A wood copy lathe's cutter rides on an upright sprung plunger, and the sleeve around it, 300 a year, sets the work's diameter by sliding up 45 mm through two 50 mm bores in the dusty carriage. Heights count from the spring's lower seat with the sleeve lowest: the bores lie at 155 to 168 and 304 to 317 mm, an M8 lock screw enters from the left at 286, a bush 40 mm outside and 60 mm long, pressed in with 0.08 mm of grip, is centred at 284 below a 4 mm wiper, oil enters from the left at 80 and 302, a bearing nut M42 × 1.5 forms the seat, a bracket grips from -20 to 5, and an arm 18.3 mm wide leaves forward at 232 and drops 50 mm. The spring, 37 mm across, presses with 330 N, and a cut loads the bush with 460 N and the nut with 160 N sideways.

Drawn C45 tube is already close to the shape: 38.1 mm inside gives the 37 mm spring 1.1 mm of room. The ends are bored and threaded, the slots milled, the bush pressed in, and only then, with the bore and the upper oil hole plugged against grit, the outside ground to 49.96 mm for 0.04 mm of play in the carriage. Ground earlier, it would swell by 0.03 mm around the bush and keep only 0.01 mm of play in the upper bore.

The length is 340 mm. The foot lies 22 mm below the spring's seat, so the bracket has its full grip, and at the lowest setting the top still stands 1 mm above the upper bore.

On the left, a groove 8.1 mm wide and 2.5 mm deep takes the lock screw. It keeps the sleeve from turning, and its ends limit the travel to 45 mm. At the front, a slot 20 × 72 mm lets the arm through over its stroke.

The upper seat, 40 mm wide and 64 mm deep, holds bush and wiper in one bore. The M42 thread is 30 mm long, 8 mm more than the nut uses as fitted. Two 6 mm holes take the oilers.

The part in CadQuery (millimetres):

```python
"""The sleeve, upright: z = 0 is its foot, 22 below the spring's lower seat; -x is left, -y the front.

BED_Z, QUILL_Z, PRELOAD_Z, SPRING_Z, TORQUE_Z and the oilers' heights count from the floor, with the sleeve 21 above its lowest.
"""

import cadquery as cq

BED_Z = 835
QUILL_LOCK_Z = 10
QUILL_D = 50
QUILL_Z = 558
QUILL_L = 340
QUILL_TRAVEL = (-21, 24)
STROKE = 50
PRELOAD_Z = 540
PRELOAD_L = 40
SPRING_L = 220
COLLAR_L = 24
GUIDE_BUSH_L = 60
BUSH_OILER_Z = 882
QUILL_BORE, QUILL_THREAD, GUIDE_BUSH_D, WIPER_RING_H, QUILL_OILER_Z = 38.1, 30, 40, 4, 660
GUIDE_BUSH_Z = QUILL_L - WIPER_RING_H - GUIDE_BUSH_L
SPRING_Z = PRELOAD_Z + PRELOAD_L
TORQUE_Z = SPRING_Z + SPRING_L + COLLAR_L / 2
TORQUE_WAY = 19
QUILL_SLOT_W = 8.1
QUILL_SLOT_DEPTH = 2.5


def slot(plane, low, high, width, origin=(0, 0, 0)):
    """An upright slot on a plane, its end centres at heights low and high."""
    return (
        cq.Workplane(plane, origin=origin)
        .center(0, (low + high) / 2)
        .slot2D(high - low + width, width, 90)
    )


lock, arm, r = BED_Z + QUILL_LOCK_Z - QUILL_Z, TORQUE_Z - QUILL_Z, QUILL_D / 2 - 0.02
lead = 0.5

body = (
    cq.Workplane("XZ")
    .polyline([
        (r - 0.5, 0), (r, 0.5), (r, QUILL_L - 5), (r - 3, QUILL_L),
        (GUIDE_BUSH_D / 2 + lead, QUILL_L), (GUIDE_BUSH_D / 2, QUILL_L - lead),
        (GUIDE_BUSH_D / 2, GUIDE_BUSH_Z), (QUILL_BORE / 2, GUIDE_BUSH_Z),
        (QUILL_BORE / 2, QUILL_THREAD + 6), (40.4 / 2, QUILL_THREAD + 6),
        (40.4 / 2, QUILL_THREAD), (42 / 2, QUILL_THREAD),  # M42 x 1.5
        (42 / 2, lead), (42 / 2 + lead, 0),
    ])
    .close()
    .revolve(360, (0, 0), (0, 1))
)

lock_slot = slot(
    "YZ", lock - QUILL_TRAVEL[1], lock - QUILL_TRAVEL[0], QUILL_SLOT_W, origin=(-QUILL_D, 0, 0)
).extrude(QUILL_D / 2 + QUILL_SLOT_DEPTH)

oil_holes = (
    cq.Workplane("YZ")
    .pushPoints([(0, z - QUILL_Z) for z in (QUILL_OILER_Z, BUSH_OILER_Z)])
    .circle(6 / 2)
    .extrude(-QUILL_D)
)

torque_slot = slot("XZ", arm - STROKE - 1, arm + 1, TORQUE_WAY + 1).extrude(QUILL_D)  # for the torque arm

result = body.cut(lock_slot).cut(oil_holes).cut(torque_slot)
```
